- Job: carry a flat 0.3 mm polyester mesh across a pool robot's dirt basin, about 335 x 272 overall.
- Datum: robot centre at floor level, Z up, mm.
- The tray's deck is at z = 60.4. In the middle of each long side, where |x| is under 35, it reaches in to |y| = 106. In the middle of each end, where |y| is under 35, it reaches in to |x| = 128, with corners of 20 radius. A collar of 110 to 114 diameter round the centre is level with it. Foam tape, 2 mm thick, is stuck under the mesh to seal on deck and collar, and is to be squeezed to 1.35. The underside of frame and mesh together therefore lies at z = 61.75.
- Held down from above at z = 65.05: by ribs round the edge and by a ring of 113 to 117 diameter in the middle.
- A drum of 108 diameter passes through the centre.
- Over the frame hang eight screw lugs, 8.4 wide and out to radius 68.2, every 45° from 22.5° off the X axis, with screw heads down to z = 68.6. Four posts of 14 diameter, at radius 76 and 30° either side of the X axis, end at z = 74.
- A wheel well stands at each end of the deck: keep 23 away from its axis at (±161, 0).
- Tray guides stand at |x| = 137.6 (|y| 6 to 10) and |y| = 142.1 (|x| = 80).
- Load: 0.1 bar upward when the mesh is clogged.
- The owner lifts it out by hand, wet, and must not be able to refit it upside down.
- Chlorinated water. 30,000 a year.

Suction pulls upward, so the mesh goes underneath and is drawn against the frame instead of off it. I mould the ABS straight onto the cut mesh, which needs no glue or clips.

The frame is 3 mm thick, about 356 x 283 mm, with a 109 mm hole for the drum. Twelve spokes divide the mesh. The longest spans about 110 mm and carries 0.6 N/mm when clogged, so the moment is 0.6 x 110² / 8 = 910 N mm. A flat spoke would be far too weak. A 2 mm rib on top, up to z = 73, raises the section modulus to about 43 mm³ and the stress falls to about 21 MPa, roughly half of ABS's yield. The same rib runs round the edge.

Two tabs, 20 mm wide and 13 mm high, rise from the ribs as finger grips. With the frame upside down they stand on the tray and hold it too high for the robot to close.

The model, in CadQuery:

```python
"""Filter frame. The mesh lies underneath, so the suction draws it against the spokes"""

import math
import cadquery as cq

WALL = 2.4
UNIT_R = 58.5
LID_R = 54
DECK_Z = 58
COLLAR_R = 55
FILTER = [(137, 25, 14), (179, 25, 3), (159, 92, 170), (119.5, 141.5, 28)]
FILTER_T = 3
MESH_T = 0.3
FILTER_GAP = 1.35
FILTER_BORDER, SPOKES, FILTER_RIB_T, FILTER_RIB_Z = 8.5, (0, 35, 60, 90, 120, 145), 2, 73
LIFT_TAB, LIFT_TAB_Z = (108, 128), 86  # the filter is lifted by these; upside down it stands on them, and the shell won't shut
DECK_TOP_Z = DECK_Z + WALL
FILTER_Z = DECK_TOP_Z + FILTER_GAP
FILTER_TOP_Z = FILTER_Z + FILTER_T + MESH_T
TURNS = (0, 180)


def tan(degrees):
    return math.tan(math.radians(degrees))


def halved(half):
    """An outline from its +Y half."""
    return half + [(x, -y, r) for x, y, r in reversed(half) if y]


def quartered(quarter):
    """An outline from its first quarter."""
    return halved(quarter + [(-x, y, r) for x, y, r in reversed(quarter) if x])


def runs(corners, inset):
    """Start, middle and end of the arc at each corner of an outline that is moved in by inset."""
    points, arcs = [cq.Vector(x, y) for x, y, r in corners], []
    for k, p in enumerate(points):
        a, b = (p - points[k - 1]).normalized(), (points[(k + 1) % len(points)] - p).normalized()
        turn = math.atan2(a.cross(b).z, a.dot(b))
        side, inward = math.copysign(1, turn), cq.Vector(-a.y - b.y, a.x + b.x).normalized()
        r, p = max(corners[k][2] - side * inset, 0.3), p + inward * (inset / math.cos(turn / 2))
        reach = r * abs(math.tan(turn / 2))
        arcs.append((p - a * reach, p + inward * (side * r * (1 / math.cos(turn / 2) - 1)), p + b * reach))
    return arcs


def outline(corners, z=0, inset=0):
    arcs = runs(corners, inset)
    start = arcs[0][0]
    wire = cq.Workplane("XY", origin=(0, 0, z)).moveTo(start.x, start.y)
    for a, b in zip(arcs, arcs[1:] + arcs[:1]):
        wire = wire.threePointArc(a[1], a[2]).lineTo(b[0].x, b[0].y)
    return wire.close()


def drafted(corners, z0, z1, draft=0, inset=0):
    """The outline at z0, carried up to z1 while it narrows by the draft angle."""
    if not draft:
        return outline(corners, z0, inset).extrude(z1 - z0)
    ends = [outline(corners, z0, inset).val(), outline(corners, z1, inset + (z1 - z0) * tan(draft)).val()]
    return cq.Workplane(obj=cq.Solid.makeLoft(ends, True))


def wedge(x0, x1, y0, y1, z0, z1, draft=0.6):
    """A rib that narrows from z0 toward z1."""
    d = (z1 - z0) * tan(draft)
    return (
        cq.Workplane("XY", origin=((x0 + x1) / 2, (y0 + y1) / 2, z0))
        .rect(x1 - x0, y1 - y0)
        .workplane(offset=z1 - z0)
        .rect(x1 - x0 - 2 * d, y1 - y0 - 2 * d)
        .loft(ruled=True)
    )


def turned(body, angle):
    return body.rotate((0, 0, 0), (0, 0, 1), angle)


edge, low, top, half = quartered(FILTER), FILTER_Z + MESH_T, FILTER_TOP_Z, FILTER_RIB_T / 2

ribs = drafted(edge, top, FILTER_RIB_Z, 1.5, FILTER_BORDER - FILTER_RIB_T - 0.4).cut(
    drafted(edge, top, FILTER_RIB_Z, -1.5, FILTER_BORDER - 0.2)
)
inside = drafted(edge, top, FILTER_RIB_Z, 0, FILTER_BORDER - half)
spoke = wedge(UNIT_R + 2, 200, -half, half, top, FILTER_RIB_Z)
for angle in SPOKES:
    for turn in TURNS:
        ribs = ribs.union(turned(spoke, angle + turn).intersect(inside))

tab = wedge(0.1 - half, half - 0.1, *LIFT_TAB, FILTER_RIB_Z, LIFT_TAB_Z).faces(">Z").edges("|X").fillet(5)

base = cq.Workplane("XY", origin=(0, 0, low))
windows = drafted(edge, low, top, 0, FILTER_BORDER).cut(base.circle(COLLAR_R + 8).extrude(FILTER_T))
for angle in SPOKES:
    windows = windows.cut(turned(cq.Workplane("XY", origin=(0, 0, low)).box(400, 3, FILTER_T, centered=(True, True, False)), angle))

frame = (
    drafted(edge, low, top, 1)
    .cut(windows)
    .cut(cq.Workplane("XY", origin=(0, 0, low)).circle(LID_R + 0.5).extrude(FILTER_T))
    .union(ribs)
)
for turn in TURNS:
    frame = frame.union(turned(tab, turn))

result = frame
```
